This upper shell closes the body of a small toy quadcopter, hides its wiring and passes a finger's press to the power switch. Millimetres; origin on the body's axis at the joint with the frame, z up, nose toward -y.
- Frame rim: 27.4 wide, y -23.3 to 26.3, 0.8 walls, 1.3 at the tail. Four hollow arms, 4.4 wide, lead to 9.2 pods at radius 36, azimuths 45 + 90k.
- Catches on the frame, 0.45 proud: nose and sides (y -0.8), lower edge z -2.7; tail, z -1.9; outer side of each pod, z -1.6.
- Motors: 7 dia cans, located by the frame, tops at z 9.4; they must not rise.
- Propellers: blades sweep above z 11.3; a 3 dia neck comes down to z 10.4.
- Switch: knob top at (0, -5.2, 3.3), travel 0.25, 1.6 N.
- Barometer at (0, -12.2), under a foam disc 4.6 dia x 4 standing from z -1.7; it needs air.
- Battery: slides out of the frame under the tail, top at z -3.4; nothing may hang in its way.
- The maker's moulds have no slides. Yearly need: 200,000.

The catches and the switch both need a shell that bends, which points to PP. It is moulded with its parting at the rim, and the roof is 0.9 mm thick.

Eight U-shaped loops drop over the catches. On the pods only 1.8 mm of leg hangs below the rim, and a 0.35 mm snap would strain it by 15 %. Notches 1.8 mm high behind the legs double the free length and bring that to about 3.6 %.

The button is a 7.4 mm tongue on a 4.2 mm neck, cut free by a 0.55 mm slot. A 2 mm pin under it ends 0.4 mm above the knob, so tolerances can't hold the switch down.

The sleeves clear the motors by at least 0.25 mm a side, since the frame locates them. A lip with a 4.8 mm mouth keeps each can down and lets the propeller's neck in. The pods end at z 10.9, under the blades. A round well holds the foam and ends at the joint, so air gets in under its rim.

The model, in build123d:

```python
"""Cover."""

import math
from build123d import *

FIT = 0.1  # a moulding's tolerance
PLAY = 2 * FIT  # where two mouldings nest
WALL = 0.8
DRAFT = 0.7
BODY_W, BODY_FRONT, BODY_REAR, BODY_CORNER = 27.4, -23.3, 26.3, 2
BODY_L, BODY_Y = BODY_REAR - BODY_FRONT, (BODY_REAR + BODY_FRONT) / 2
COVER_H, COVER_CHAMFER, ROOF_T = 9.2, 1.3, 0.9
SCOOP = [(5.4, 7), (8.3, BODY_REAR + 1)]  # half width and place of its front and rear edge
SCOOP_DEEP = 0.8
BUTTON_Y, BUTTON_D, BUTTON_GAP, BUTTON_NECK, BUTTON_ROOT = -2.7, 7.4, 0.55, 4.2, 4.4
SIGN_R, SIGN_W, SIGN_DEEP = 2.3, 0.6, 0.15
BUTTON_PIN_D = 2
BUTTON_PLAY = 0.4
ROTOR_AT = 36
ROTORS = {"front left": (315, 1), "rear left": (45, -1), "rear right": (135, 1), "front right": (225, -1)}  # azimuth; 1 turns anticlockwise from above
ARM_ROOT = 14
ARM_W = 4.4
ARM_UP = 2.2
ARM_CHAMFER = 0.9
POD_D = 9.2
POD_UP = 10.9
SLEEVE_PLAY = 0.25  # round each can: the frame alone locates the motor, and damp nylon grows under the cover
POD_MOUTH = 4.8
POD_WINDOW_W, POD_WINDOW_AT = 2.3, 3.2
POD_WINDOW_UP = 3.9
LOOP_T = 1.0
LOOP_BAR = 0.9
LOOP_UP = 3.5
LOOP_CORNER = 0.8
LOOP_FREE = 1.8
SIDE_LOOP_Y = -0.8
BODY_LOOPS = [((0, BODY_FRONT), 270, 6.2, 3.4, 2.9),
              ((0, BODY_REAR), 90, 6.2, 3.4, 2.1),  # shorter, to clear the battery
              ((BODY_W / 2, SIDE_LOOP_Y), 0, 6.2, 3.4, 2.9), ((-BODY_W / 2, SIDE_LOOP_Y), 180, 6.2, 3.4, 2.9)]
POD_LOOP = (5.0, 2.8, 1.8)
MOTOR_D = 7
MOTOR_TOP = 9.4
BOARD_T = 0.8
BOARD_Z = -2.5
LOCATORS_Y, LOCATOR_DOWN = (-7, 7), 1.3
SWITCH_Y = -5.2
SWITCH_H = 5
BAROMETER_AT = (0, -12.2)
FOAM_T = 4
WELL_D = 4.8  # at the roof; the well ends at the split, and air reaches the foam under its rim
LOW = (Align.CENTER, Align.CENTER, Align.MIN)
HIGH = (Align.CENTER, Align.CENTER, Align.MAX)
ARMS = [Rot(0, 0, azimuth) for azimuth, _ in ROTORS.values()]
PODS = [arm * Pos(ROTOR_AT, 0, 0) for arm in ARMS]
LOOPS = [(Pos(*at) * Rot(0, 0, facing), *sizes) for at, facing, *sizes in BODY_LOOPS] + [(pod * Pos(POD_D / 2, 0, 0), *POD_LOOP) for pod in PODS]


def lean(height, angle=DRAFT):
    return height * math.tan(math.radians(angle))


def corner(sketch, x, y):
    return sketch.vertices().sort_by_distance((x, y, 0))[0]


def arm(height, inset=0, end=ROTOR_AT - POD_D / 2 + 0.7):
    """Half an arm along +x, above or below the split, or the channel inside it."""
    half, high = ARM_W / 2 - inset, height - math.copysign(inset, height)
    edge = ARM_CHAMFER - 0.6 * inset
    side = [(half, 0), (half, high - math.copysign(edge, height)), (half - edge, high)]
    with BuildPart() as beam:
        with BuildSketch(Plane.YZ.offset(ARM_ROOT)):
            Polygon(*side, *[(-y, z) for y, z in reversed(side)], align=None)
        extrude(amount=end - ARM_ROOT, dir=(1, 0, 0))
    return beam.part


def pod_window(start, length, rounded):
    """A groove down the outside of a pod, about +x, that breaks into its bore."""
    with BuildPart() as groove:
        with BuildSketch(Plane.YZ.offset(POD_WINDOW_AT)) as outline:
            half, flared = POD_WINDOW_W / 2, POD_WINDOW_W / 2 + lean(abs(length))
            Polygon((half, start), (flared, start + length), (-flared, start + length), (-half, start), align=None)
            fillet([corner(outline, way * half, start) for way in (1, -1)], rounded)
        extrude(amount=2, dir=(1, 0, 0))
    return groove.part


def snap_loop(width, opening, depth):
    """A U that stands off a wall at x = 0 and hangs below the split."""
    foot, top, half = -depth - LOOP_BAR, LOOP_UP + 0.9, width / 2
    with BuildPart() as loop:
        with BuildSketch(Plane.XZ):
            Polygon((FIT + lean(-foot), foot + 0.2), (FIT + 0.2, foot), (LOOP_T + lean(foot), foot), (LOOP_T, 0), (LOOP_T - lean(LOOP_UP), LOOP_UP - 1.3),
                    (-0.7, top), (-0.7, 0), (FIT, 0), align=None)
        extrude(amount=width, both=True)
        with BuildSketch(Plane.YZ) as outline:
            side = [(half + lean(foot), foot), (half, 0), (half - lean(top + 1), top + 1)]
            Polygon(*side, *[(-y, z) for y, z in reversed(side)], align=None)
            fillet([corner(outline, way * half, foot) for way in (1, -1)], LOOP_CORNER)
            with Locations((0, -depth)):
                Trapezoid(opening, depth + 2 * top, 90 + DRAFT, align=(Align.CENTER, Align.MIN), mode=Mode.SUBTRACT)
        extrude(amount=2 * LOOP_T, both=True, mode=Mode.INTERSECT)
    return loop.part


def loop_notches():
    """The notches in the cover's rim behind the legs of its loops."""
    with BuildPart() as notches:
        for place, width, opening, _ in LOOPS:
            leg = (width - opening) / 2 + PLAY
            with Locations(*[place * Pos(FIT, way * (width - leg) / 2, 0) for way in (1, -1)]):
                Box(2, leg, LOOP_FREE, align=(Align.MAX, Align.CENTER, Align.MIN))
    return notches.part


def scoop(inset=0):
    """The trapezoid hollow in the cover's tail, with sloping sides."""
    (front_half, front), (rear_half, rear) = SCOOP
    with BuildPart() as hollow:
        with BuildSketch(Plane.XY.offset(COVER_H - inset)):
            grow = 0.4 * inset
            Polygon((front_half + grow, front - grow), (rear_half + grow, rear), (-rear_half - grow, rear), (-front_half - grow, front - grow), align=None)
        extrude(amount=-SCOOP_DEEP, taper=45)
    return hollow.part


def cover_room():
    """The room under the cover, in the arms and in the pods' sleeves, less the pins and ribs that hang in it."""
    channel, bulge = arm(ARM_UP, WALL, ROTOR_AT - 1), scoop(ROOF_T)
    roof, board_top = COVER_H - ROOF_T, BOARD_Z + BOARD_T
    with BuildPart() as room:
        with BuildSketch():
            with Locations((0, BODY_Y)):
                RectangleRounded(BODY_W - 2 * WALL, BODY_L - 2 * WALL, BODY_CORNER - WALL)
        extrude(amount=roof, taper=DRAFT)
        chamfer(room.faces().sort_by(Axis.Z)[-1].edges(), COVER_CHAMFER - 0.45)
        add(bulge, mode=Mode.SUBTRACT)
        with Locations(*ARMS):
            add(channel)
        with Locations(*PODS):
            sleeve = MOTOR_D / 2 + SLEEVE_PLAY
            Cone(sleeve + lean(MOTOR_TOP), sleeve, MOTOR_TOP + PLAY, align=LOW)
            Cone(sleeve + 0.3, sleeve, 0.6, align=LOW)
        tip = board_top + SWITCH_H + BUTTON_PLAY
        with Locations((0, SWITCH_Y, tip)):  # the button's pin
            Cone(BUTTON_PIN_D / 2 - lean(roof - tip), BUTTON_PIN_D / 2, roof - tip, align=LOW, mode=Mode.SUBTRACT)
        with BuildSketch(Plane.XY.offset(roof)):  # a well that keeps the barometer's foam, and a cross in it that the foam bears on
            with Locations(BAROMETER_AT):
                Circle(WELL_D / 2 + WALL + PLAY)
                Circle(WELL_D / 2, mode=Mode.SUBTRACT)
        extrude(amount=-roof, taper=DRAFT, mode=Mode.SUBTRACT)
        with BuildSketch(Plane.XY.offset(roof)):
            with Locations(BAROMETER_AT):
                Rectangle(WELL_D + WALL, WALL + FIT)
                Rectangle(WALL + FIT, WELL_D + WALL)
        extrude(amount=board_top + FOAM_T - roof, taper=DRAFT, mode=Mode.SUBTRACT)
    return room.part


beam, room, hollow, notches = arm(ARM_UP), cover_room(), scoop(), loop_notches()
groove = pod_window(POD_WINDOW_UP, POD_UP, POD_WINDOW_W / 2 - 0.1)
loops = [(place, snap_loop(*sizes)) for place, *sizes in LOOPS]
with BuildPart() as cover:
    with BuildSketch():
        with Locations((0, BODY_Y)):
            RectangleRounded(BODY_W, BODY_L, BODY_CORNER)
    extrude(amount=COVER_H, taper=DRAFT)
    chamfer(cover.faces().sort_by(Axis.Z)[-1].edges(), COVER_CHAMFER)
    add(hollow, mode=Mode.SUBTRACT)
    with Locations(*ARMS):
        add(beam)
    with Locations(*PODS):
        Cone(POD_D / 2, POD_D / 2 - lean(POD_UP), POD_UP, align=LOW)
    chamfer([edge for face in cover.faces().group_by(Axis.Z)[-1] for edge in face.edges()], 0.4)
    for place, loop in loops:
        with Locations(place):
            add(loop)
    add([room, notches], mode=Mode.SUBTRACT)
    with Locations(*PODS):
        Cylinder(POD_MOUTH / 2, POD_UP, align=LOW, mode=Mode.SUBTRACT)
        with PolarLocations(0, 4):
            add(groove, mode=Mode.SUBTRACT)
    with BuildSketch(Plane.XY.offset(COVER_H - COVER_CHAMFER - WALL)):  # ribs that find the tub
        with Locations(*[(way * (BODY_W / 2 - WALL - 0.6), y) for y in LOCATORS_Y for way in (1, -1)]):
            Rectangle(1.6, WALL + 0.2)
    extrude(amount=COVER_CHAMFER + WALL - COVER_H, taper=DRAFT)
    with Locations(*[(way * (BODY_W / 2 - WALL - PLAY - 0.55), y, 0) for y in LOCATORS_Y for way in (1, -1)]):
        Box(1.1, WALL, LOCATOR_DOWN, align=HIGH)
    with BuildSketch(Plane.XY.offset(COVER_H)):  # the slot that frees the button
        with Locations((0, BUTTON_Y)):
            Circle(BUTTON_D / 2 + BUTTON_GAP)
            Rectangle(BUTTON_NECK + 2 * BUTTON_GAP, BUTTON_ROOT, align=(Align.CENTER, Align.MIN))
            Circle(BUTTON_D / 2, mode=Mode.SUBTRACT)
            Rectangle(BUTTON_NECK, BUTTON_ROOT + 1, align=(Align.CENTER, Align.MIN), mode=Mode.SUBTRACT)
    extrude(amount=-ROOF_T, mode=Mode.SUBTRACT)
    with BuildSketch(Plane.XY.offset(COVER_H)):  # power sign
        with Locations((0, BUTTON_Y)):
            Circle(SIGN_R + SIGN_W / 2)
            Circle(SIGN_R - SIGN_W / 2, mode=Mode.SUBTRACT)
            Rectangle(3.6 * SIGN_W, BUTTON_D / 2, align=(Align.CENTER, Align.MAX), mode=Mode.SUBTRACT)
            with Locations((0, -SIGN_R / 2 - 0.1)):
                SlotOverall(SIGN_R + 0.8, SIGN_W, 90)
    extrude(amount=-SIGN_DEEP, mode=Mode.SUBTRACT)

result = cover.part
```
